- Lower-leg tube of a wearable seat. Datum: knee axis; the tube's centreline runs 43 mm behind it and ends 323 mm down.
- Knee: a 10 mm pin, 52 mm long, carries a thigh arm 41 mm wide. It pulls up with 0.93 kN each side. A nose on the arm, reaching 14.3 mm from the axis, must land on the shank 20 degrees short of a straight knee, 42 degrees below the forward direction.
- From above enters a 27 mm strut, leaning up to 10.4 degrees, with a 7.3 mm guide peg 30.2 mm long across it. It presses 2.56 kN onto a 17 mm square button.
- The button slides 10 mm fore and aft, its underside 130.6 mm down. Its 14 × 5.6 mm tongue leaves at the front. A 3.2 mm spring against the front wall drives the button out, until a 9 mm washer on the tongue's end stops it. A sprung 5 mm ball in its underside, 17.5 mm behind the centreline when the button is out, holds it in.
- From below slides a 26.5 mm leg, whose top reaches 141.5 mm down. Its sprung latch, 11.8 mm square, needs five rear stops 30 mm apart, the first at 152 mm, and bears 704 N.
- A 3 × 8 mm screw at 303 mm, in front, keys the leg.
- The floor pushes the leg rearward with 215 N, up to 158 mm below the tube.
- 40,000 yearly.

One piece has to join a fork, a thrust floor and two bores, so I mould it in PA6-GF30. Long cores draw from both ends and leave the floor between them.

- **Floor:** 4.4 mm thick, with three ribs 6 mm deep below it to take the strut's 2.56 kN. The mould is gated beside it, so it fills first and is packed last.
- **Knee:** cheeks 53.5 mm across and 4.3 mm thick. Bosses inside thicken them to about 6 mm at the pin and guide the thigh arm.
- **Tube:** 36 mm outside, growing to 37.5 mm at the mouth as the bore's draft opens.
- **Guides:** five narrow lands taper only 0.2 mm in radius, because full draft would let the leg rock. The two rear ones are 3.6 mm wide at the mouth, widen with the draft to 7.2 mm under the floor, and lie close beside the windows, where the drawn-out leg leans.
- **Windows:** 12.2 mm square with raised rims. Their walls open outward by 3 degrees to hold the latch, and their mouths are dished for a fingertip.

CAD program (CadQuery, mm):

```python
"""Shank."""

import math
import cadquery as cq

SIDES = (-1, 1)  # left, right
PAD_LEAN = 15
SHANK_LEAN = 15
KNEE_STANDING = PAD_LEAN + SHANK_LEAN  # knee angles are counted from pad and shank in line
KNEE_PERCH = 75
KNEE_SEATED = 90
DRAFT = 0.6
PIN_PLAY = 0.1  # a pin in the walls that carry it
LEAD_IN = 0.4
STOP_SCREW = (3, 8, 5.3, 2, 1.34)
PILOT, TIP_ROOM = 0.84, 0.6  # a pilot hole's mouth, as a share of its screw; the room under a screw's tip
KNEE_PIN = (10, 52.1, 14, 2.5)
THIGH_W = 40
EYE_Y, EYE_Z = -9, 43
STRUT_D = 27
STRUT_L = 116
PEG_L = 110
PEG_D = 7
PEG_SPAN = 30.2
TUBE_D, TUBE_OFF, RIM_Z, TUBE_END = 36, EYE_Z, -47, -323
MOUTH_D = 37.5  # below the fin the tube widens to this, as its bore does
CHEEKS_W, CHEEK_T, CHEEK_FRONT_R, CHEEK_REAR_R = 53.5, 4.3, 15, 17.5
CHEEK_HOLES = [(21.5, -51.5), (21, -58), (15.5, -52)]
FIN_W, FIN_WALL, FIN_TOP, FIN_END = 26, 3, (5, -16), (-21.5, -194)
FIN_RIBS_Z = (-20, -52, -82, -112, -142, -172, -212)
UPPER_BORE_D, LOWER_BORE_D, BULKHEAD_T = 28, 27.2, 4.4
BULKHEAD_RIB_T, BULKHEAD_RIB_H, BULKHEAD_RIB_Y = 3.2, 6, 4
LAND_R, LAND_W, LAND_ANGLES = (13.4, 13.6), 2.4, (41, 139)  # the radius at the top and at the mouth
REAR_LAND_W, REAR_LAND_ANGLES = 3.6, (234, 306)  # close beside the windows, so that the drawn-out leg lies on them and doesn't wedge the mouth open
FLOOR_T, FLOOR_END = 3.6, -42  # the floor between the cheeks ends at this angle about the knee, as the straight knee's stop
THRUST_H = 0.5
THRUST_PLAY = 0.25
CHEEK_BOSS_D = 25
WINDOWS, WINDOW_PITCH, WINDOW_TOP_Z, WINDOW, WINDOW_RIM = 5, 30, -152, 12.2, 16.5
WINDOW_DISH, WINDOW_DISH_R = 15.2, 17.2  # the mouth that lets a fingertip in, and how near the axis it ends
LATCH_HOOK = 3  # the load faces of window and latch rise outward by this angle, so that weight draws the latch out
INDEX_DOT_D, INDEX_DOT_DROP = 2.4, 11.5
KEY_SCREW_Z, KEY_SCREW_R = -303, 19.5
BUTTON = 17
BUTTON_RIM = 22
BUTTON_TRAVEL = 10
TONGUE_W = 14
TONGUE_END = 17
SPRING_WAY = 3.6
BALL_D = 5
DETENT_Y = -17.5
DETENT_LIFT = 1.4
DETENT_CREST = 0.5
KEYWAY_W = 3.6


def sin(angle):
    return math.sin(math.radians(angle))


def cos(angle):
    return math.cos(math.radians(angle))


def tan(angle):
    return math.tan(math.radians(angle))


def polar(radius, angle, centre=(0, 0)):
    return (centre[0] + radius * cos(angle), centre[1] + radius * sin(angle))


def strut_eye(knee):
    """The strut's eye (y, z) in the shank's frame, at that knee angle."""
    return (EYE_Y * cos(knee) - EYE_Z * sin(knee), EYE_Y * sin(knee) + EYE_Z * cos(knee))


def strut_tilt(knee):
    return math.degrees(math.asin((strut_eye(knee)[0] + TUBE_OFF) / PEG_L))


BULKHEAD_Z = strut_eye(KNEE_PERCH)[1] - STRUT_L - BUTTON
TONGUE_H = strut_eye(KNEE_SEATED)[1] - STRUT_L - BULKHEAD_Z
BALL_Z = BALL_D / 2 - DETENT_LIFT


def outline(workplane, *corners):
    """A closed polygon on the workplane; a corner given as (x, y, r) is rounded to that radius."""
    points, turns = [cq.Vector(*corner[:2]) for corner in corners], []
    for k, (point, corner) in enumerate(zip(points, corners)):
        radius = sum(corner[2:])
        if not radius:
            turns.append([point])
            continue
        back, on = ((points[i % len(points)] - point).normalized() for i in (k - 1, k + 1))
        half = math.degrees(back.getAngle(on)) / 2
        crown = point + (back + on).normalized() * (radius / sin(half) - radius)
        turns.append([point + back * (radius / tan(half)), crown, point + on * (radius / tan(half))])
    profile = workplane.moveTo(turns[-1][-1].x, turns[-1][-1].y)
    for start, *arc in turns:
        profile = profile.lineTo(start.x, start.y)
        if arc:
            profile = profile.threePointArc(*arc)
    return profile.close()


def mirrored(corners):
    """The same corners on the other side of x = 0, in the opposite order."""
    return [(-x, *rest) for x, *rest in reversed(corners)]


def level(z):
    """The workplane (x, y) at that height."""
    return cq.Workplane("XY", origin=(0, 0, z))


def from_rear(y):
    """The workplane at y whose sketch is (x, z) and whose normal points to the rear."""
    return cq.Workplane("XZ", origin=(0, y, 0))


def across(half, *corners):
    """A (y, z) outline extruded from x = -half to x = half."""
    return outline(cq.Workplane("YZ", origin=(-half, 0, 0)), *corners).extrude(2 * half)


def wedge(x, width, root, tip):
    """An upright slab about x that is width wide at y = root and narrows by the draft toward y = tip."""
    a, b = width / 2, width / 2 - abs(tip - root) * tan(DRAFT)
    return outline(level(-400), (x - a, root), (x + a, root), (x + b, tip), (x - b, tip)).extrude(800)


def drafted(profile, workplane, depth, draft=DRAFT):
    """A sketch on that workplane, extruded along its normal (against it, if depth is negative) with draft."""
    return workplane.placeSketch(profile).extrude(depth, taper=draft)


def rounded(width, height, radius, at=(0, 0)):
    return cq.Sketch().rect(width, height).vertices().fillet(radius).moved(cq.Location((at[0], at[1], 0)))


def turned(*corners):
    """An (r, z) outline revolved about z."""
    return outline(cq.Workplane("XZ"), *corners).revolve(360, (0, 0, 0), (0, 1, 0))


def to_front(body):
    return body.rotate((0, 0, 0), (1, 0, 0), -90)


def to_rear(body):
    return body.rotate((0, 0, 0), (1, 0, 0), 90)


def core_pin(d, depth, draft=DRAFT):
    """A hole's steel: d across at z = 0, narrowing toward z = -depth."""
    return turned((0, 0), (d / 2, 0), (d / 2 - depth * tan(draft), -depth), (0, -depth))


def pilot_hole(screw, through=0):
    """The hole for a screw that first passes through so much of other pieces."""
    return core_pin(PILOT * screw[0], screw[1] - through + TIP_ROOM)


def pin_hole(pin):
    """The hole for a pin whose head bears at z = 0, with its lead-in."""
    r, depth = (pin[0] + PIN_PLAY) / 2, pin[1] + 0.4
    return turned((0, 0), (r + LEAD_IN, 0), (r, -LEAD_IN), (r, -depth), (0, -depth))


def cheek_hull(inset, half):
    """The hull of the rounds about the knee and about the tube's rim, from x = -half to x = half."""
    rear, near, far = (-TUBE_OFF, RIM_Z), CHEEK_FRONT_R - inset, CHEEK_REAR_R - inset
    along = math.degrees(math.atan2(-RIM_Z, TUBE_OFF))
    out = math.degrees(math.acos((far - near) / math.hypot(*rear)))
    return (
        cq.Workplane("YZ", origin=(-half, 0, 0))
        .moveTo(*polar(near, along - out))
        .threePointArc(polar(near, along), polar(near, along + out))
        .lineTo(*polar(far, along + out, rear))
        .threePointArc(polar(far, along + 180, rear), polar(far, along - out, rear))
        .close()
        .extrude(2 * half)
    )


def above_rim():
    """The corners (y, z) of the region over the tube's rim and the floor's end."""
    inner, outer = (polar(CHEEK_FRONT_R + reach, FLOOR_END) for reach in (-2 * FLOOR_T, 2))
    return [(-TUBE_OFF - 30, RIM_Z), (-TUBE_OFF + 10, RIM_Z), inner, outer, (30, outer[1]), (30, 60), (-TUBE_OFF - 30, 60)]


def shank_upper_core():
    """The room between the cheeks, the strut's bore, and the grooves for its pegs."""
    half, depth, top = CHEEKS_W / 2 - CHEEK_T, RIM_Z - BULKHEAD_Z, 60
    core = cheek_hull(FLOOR_T, half + 2).union(across(half + 2, *above_rim()))
    taper = [(side * (half + z * tan(DRAFT)), z) for side, z in ((1, -70), (1, top), (-1, top), (-1, -70))]
    core = core.intersect(outline(from_rear(100), *taper).extrude(200))
    for forward, r in ((0, TUBE_D / 2), (3, TUBE_D / 2 - 1.5)):
        rim = turned((0, 0), (r - 0.1, 0), (r + 0.2, -20), (0, -20))
        core = core.cut(rim.translate((0, forward - TUBE_OFF, RIM_Z)))
    # Bosses inside the cheeks, which lengthen the pin's seats and take the side thrust
    land, face = CHEEK_BOSS_D / 2, THIGH_W / 2 + THRUST_H + THRUST_PLAY
    thrust = across(half + 3, (-land - 0.5, -35), (land + 0.5, -35), (land, land, land - 0.1), (-land, land, land - 0.1))
    for side in SIDES:
        core = core.cut(thrust.intersect(drafted(rounded(8, 40, 1, (side * (face + 3.7), 0)), level(-36), 50)))
    bore = core_pin(UPPER_BORE_D + 2 * (depth + 1) * tan(DRAFT), depth + 1)
    core = core.union(bore.translate((0, -TUBE_OFF, RIM_Z + 1)))
    run = RIM_Z + 1 - BULKHEAD_Z - TONGUE_H
    grow = 2 * run * tan(DRAFT)
    core = core.union(drafted(rounded(PEG_SPAN + 0.5 + grow, PEG_D + 0.5 + grow, 1.1, (0, -TUBE_OFF)), level(RIM_Z + 1), -run))
    core = core.union(drafted(rounded(PEG_SPAN + 0.6 + grow, PEG_D + 7, 3.5, (0, -TUBE_OFF)), level(RIM_Z + 1), -6, 25))
    # The bore's mouth flares where the strut leans
    flare = turned((0, 0), (STRUT_D / 2 - 1, 0), (STRUT_D / 2 + 0.9, 28), (0, 28))
    core = core.union(flare.rotate((0, 0, 0), (1, 0, 0), -strut_tilt(KNEE_STANDING)).translate((0, -TUBE_OFF, RIM_Z - 25)))
    # The detent ball's track: it runs free up to a crest, and drops behind this when the button is right in
    seat, deep = DETENT_Y + BUTTON_TRAVEL, DETENT_LIFT + 0.2
    flank = BALL_D / 2 / cos(45) - BALL_Z - 0.1
    core = core.union(core_pin(2 * (flank + 0.1), deep, 45).translate((0, seat - TUBE_OFF, BULKHEAD_Z + 0.1)))
    end = seat - flank - DETENT_CREST + 0.1
    track = drafted(rounded(BALL_D + 0.2, 20, 0.2 + deep, (0, end - 10)), level(0.1), -deep, 45)
    track = track.intersect(core_pin(UPPER_BORE_D - 0.1, 4).translate((0, 0, 1)))
    return core.union(track.translate((0, -TUBE_OFF, BULKHEAD_Z)))


def shank_lower_core():
    """The inner leg's bore: drafted, with five narrow lands that guide the leg, and the ribs under the bulkhead."""
    top, end, r = BULKHEAD_Z - BULKHEAD_T, TUBE_END - 1, LOWER_BORE_D / 2
    grow = (top - end) * tan(DRAFT - 0.05)
    core = turned((0, top), (r, top, 1.2), (r + grow, end), (0, end))
    core = core.cut(level(top).rect(BULKHEAD_RIB_T, TUBE_D).extrude(-BULKHEAD_RIB_H, taper=DRAFT))
    for y in (-BULKHEAD_RIB_Y, BULKHEAD_RIB_Y):
        core = core.cut(level(top).center(0, y).rect(TUBE_D, BULKHEAD_RIB_T).extrude(-BULKHEAD_RIB_H, taper=DRAFT))
    lands = [(LAND_R[0], top + 1), (LAND_R[1], TUBE_END + 2), (LAND_R[1] + 1, TUBE_END), (TUBE_D / 2, TUBE_END), (TUBE_D / 2, top + 1)]
    for angle, width in [(angle, LAND_W) for angle in LAND_ANGLES] + [(angle, REAR_LAND_W) for angle in REAR_LAND_ANGLES] + [(90, KEYWAY_W + LAND_W)]:
        flank = [(width / 2, end), (width / 2 + grow, top + 2)]
        land = across(10, *lands).intersect(outline(from_rear(0), *flank, *mirrored(flank)).extrude(-TUBE_D))
        core = core.cut(land.rotate((0, 0, 0), (0, 0, 1), angle - 90))
    return core.translate((0, -TUBE_OFF, 0))


def window_cut():
    """A height window about the tube's axis: its walls open outward by the latch's hook, and its mouth is dished for a fingertip."""
    inner = LOWER_BORE_D / 2 - 3
    rows = [(inner, WINDOW - 4 * tan(LATCH_HOOK), 1.8), (WINDOW_DISH_R, WINDOW + 2 * (WINDOW_DISH_R - inner - 2) * tan(LATCH_HOOK), 2.1), (TUBE_D / 2 + 1.4, WINDOW_DISH, 3.8)]
    sections = [rounded(size, size, corner).moved(cq.Location((0, 0, y))) for y, size, corner in rows]
    return from_rear(0).placeSketch(*sections).loft(ruled=True)


def knee_pin_hole():
    return pin_hole(KNEE_PIN).rotate((0, 0, 0), (0, 1, 0), 90).translate((CHEEKS_W / 2, 0, 0))


def make_shank():
    r, axis = TUBE_D / 2, (0, -TUBE_OFF, 0)
    rows = [WINDOW_TOP_Z - k * WINDOW_PITCH for k in range(WINDOWS)]
    button_z = BULKHEAD_Z + BUTTON / 2
    # Fin, open to the front between cross ribs
    fin = [(-TUBE_OFF, RIM_Z), (-5, FIN_TOP[1] + 4), FIN_TOP, (*FIN_END, 14), (-TUBE_OFF + 10, FIN_END[1] - 11), (-TUBE_OFF, FIN_END[1] - 12)]
    shank = across(20, *fin).intersect(wedge(0, FIN_W + 0.6, -TUBE_OFF - 1, 10))
    for upper, lower in zip(FIN_RIBS_Z, FIN_RIBS_Z[1:]):
        pocket = rounded(FIN_W - 2 * FIN_WALL + 0.4, upper - lower - 2, 1.5, (0, (upper + lower) / 2))
        shank = shank.cut(drafted(pocket, from_rear(10), TUBE_OFF + 12))
    # Cheeks and tube
    shank = shank.union(cheek_hull(0, CHEEKS_W / 2).faces("|X").edges().fillet(1.8))
    tube = turned((0, RIM_Z), (r, RIM_Z), (r, FIN_RIBS_Z[-1]), (MOUTH_D / 2, TUBE_END, 0.8), (0, TUBE_END))
    shank = shank.union(tube.translate(axis))
    # Rims round the windows and the button, boss for the key screw
    crown = turned((0, RIM_Z), (r + 1.1, RIM_Z), (r + 1.1, TUBE_END), (0, TUBE_END)).translate(axis)
    for z in rows:
        shank = shank.union(drafted(rounded(WINDOW_RIM, WINDOW_RIM, 4.6, (0, z)), from_rear(-TUBE_OFF - 10), 10).intersect(crown))
    shank = shank.union(drafted(rounded(BUTTON_RIM, BUTTON_RIM, 4.5, (0, button_z)), from_rear(-TUBE_OFF - 10), 10))
    shank = shank.union(to_rear(core_pin(8, 4, 10)).translate((0, -TUBE_OFF + KEY_SCREW_R - 4, KEY_SCREW_Z)))
    shank = shank.cut(shank_upper_core())
    shank = shank.cut(shank_lower_core())
    # Windows, each with its index dot, and the button's way
    for z in rows:
        shank = shank.cut(window_cut().translate((0, -TUBE_OFF, z)))
        shank = shank.cut(to_rear(core_pin(INDEX_DOT_D, 1, 20)).translate((0, -TUBE_OFF - r - 0.5, z - INDEX_DOT_DROP)))
    shank = shank.cut(drafted(rounded(BUTTON + 0.7, BUTTON + 0.55, 0.4, (0, button_z + 0.125)), from_rear(-TUBE_OFF - r - 3), -12))
    shank = shank.cut(drafted(rounded(BUTTON + 2, BUTTON + 2, 1.2, (0, button_z + 0.125)), from_rear(-TUBE_OFF - r - 2.1), -1, 45))
    track = [(1.1, BULKHEAD_Z - DETENT_LIFT - 0.2), (DETENT_LIFT + 2.3, BULKHEAD_Z + 1)]
    shank = shank.cut(outline(from_rear(-TUBE_OFF - r - 3), *track, *mirrored(track)).extrude(-8, taper=DRAFT))
    # The tongue's way through the front wall, round the post that seats the button's spring, and the seat of its washer
    front = -TUBE_OFF + r + 1
    way_out = drafted(rounded(TONGUE_W + 0.7, TONGUE_H + 0.6, 0.3, (0, BULKHEAD_Z + TONGUE_H / 2 + 0.2)), from_rear(front), 8)
    post = drafted(rounded(SPRING_WAY - 0.6, 2 * (SPRING_WAY - 0.4), 1.3, (0, BULKHEAD_Z)), from_rear(front), 8, -DRAFT)
    shank = shank.cut(way_out.cut(post))
    shank = shank.cut(drafted(rounded(TONGUE_W + 5, 11, 2, (0, BULKHEAD_Z + TONGUE_H / 2)), from_rear(front), r + 1 - TONGUE_END))
    shank = shank.cut(to_front(pilot_hole(STOP_SCREW)).translate((0, -TUBE_OFF + KEY_SCREW_R, KEY_SCREW_Z)))
    for x, z in CHEEK_HOLES:
        hole = to_rear(core_pin(2.8, r + 1.8 - math.sqrt(CHEEK_REAR_R**2 - (z - RIM_Z) ** 2)))
        for side in SIDES:
            shank = shank.cut(hole.translate((side * x, -TUBE_OFF - r, z)))
    return shank.cut(knee_pin_hole())


result = make_shank()
```
